We need the runner on which a battery pack slides into a vehicle's tunnel. The pack weighs about 175 kg, has a flat painted steel underside, and is pushed in by hand from the front over two of these runners. Each lies on a steel floor 4.76 mm thick.

Take the floor's front edge as datum. M5 tapped holes lie on one line at 40, 280, 520, 760 and 1,000 mm behind it, and a bulkhead stands at 1,050 mm. The pack's underside may run up to 10.5 mm above the floor, and nothing may catch its leading edge. Rain and grit get in. Make 300 a year.

The pack has to slide by hand, without grease, in wet and dirt. I choose acetal: it doesn't rust, and painted steel slides on it with about half the pull that a steel runner would take.

The shape is a sawn bar, 31.75 mm wide and 9.53 mm thick. Two of them give some 61,000 mm² under 1.7 kN, or 0.03 MPa, so wear and creep are no concern. The bar is 1,015 mm long. Its front end is sawn at 45 degrees over the full thickness, so that the pack's edge climbs onto it.

Five countersunk holes match the floor. They are sunk 2.3 mm deeper than an 11.2 mm screw head needs, which keeps the steel heads below the sliding face even after some wear.

Acetal grows about 0.1 mm per metre and degree more than steel, so a change of 40 °C moves the end holes 1.9 mm against their screws, and round holes would give only 0.25 mm. The four outer holes are therefore slots along the bar, 5.5 mm wide and 10 mm long, with the countersink drawn out by the same 4.5 mm. That lets the bar move 2.25 mm each way. The middle hole is round and holds the bar in place. The screws are set lightly, with thread locker, so that the bar can slide under their heads.

The model, in FreeCAD:

```python
"""Skid. Acetal: the pack slides on it with half the pull that steel takes. The screws' heads lie below its face.
y runs rearward, with the floor's front edge at y = -620; z = 0 is the middle of the bar's thickness."""

import FreeCAD as App
import Part
from FreeCAD import Vector

T10 = 9.53
CLEAR = {3: 3.4, 4: 4.5, 5: 5.5, 6: 6.6, 8: 9, 10: 11, 12: 13.5, 16: 17.5, 20: 22}
FLOOR_FRONT = -620
SKID_W = 31.75
SKID_FRONT = FLOOR_FRONT + 10
SKID_REAR = 400
SKID_SCREWS_Y, SKID_HEAD, SKID_SINK = range(-580, 381, 240), 11.2, 2.3
SKID_MIDDLE, SKID_SLOT = SKID_SCREWS_Y[2], 10  # the middle hole is round; the others are slots, as acetal grows more than steel


def slot(y):
    """A cutter for a slot that runs along y, centred on (0, y)."""
    r = CLEAR[5] / 2
    d = SKID_SLOT / 2 - r
    a, b = Vector(r, y - d, -T10), Vector(r, y + d, -T10)
    c, e = Vector(-r, y + d, -T10), Vector(-r, y - d, -T10)
    wire = Part.Wire([
        Part.LineSegment(a, b).toShape(),
        Part.Arc(b, Vector(0, y + d + r, -T10), c).toShape(),
        Part.LineSegment(c, e).toShape(),
        Part.Arc(e, Vector(0, y - d - r, -T10), a).toShape(),
    ])
    return Part.Face(wire).extrude(Vector(0, 0, 2 * T10))


corners = [(SKID_FRONT - T10 / 2, -T10 / 2), (SKID_REAR, -T10 / 2), (SKID_REAR, T10 / 2), (SKID_FRONT + T10 / 2, T10 / 2)]
points = [Vector(-SKID_W / 2, y, z) for y, z in corners]
part = Part.Face(Part.makePolygon(points + points[:1])).extrude(Vector(SKID_W, 0, 0))

part = part.cut([slot(y) for y in SKID_SCREWS_Y if y != SKID_MIDDLE])
if part.ShapeType == "Compound":
    part = part.Solids[0]
rims = [e for e in part.Edges if e.CenterOfMass.z > T10 / 2 - 0.01 and e.Length < SKID_W / 2]
part = part.makeChamfer(SKID_HEAD / 2 + SKID_SINK - CLEAR[5] / 2, rims)  # the slots' countersinks

sink_radius = SKID_HEAD / 2 + SKID_SINK
hole = Part.makeCylinder(CLEAR[5] / 2, 2 * T10, Vector(0, SKID_MIDDLE, -T10))
sink = Part.makeCone(0, sink_radius, sink_radius, Vector(0, SKID_MIDDLE, T10 / 2 - sink_radius))
part = part.cut(hole).cut(sink)

result = part
Part.show(result)
```
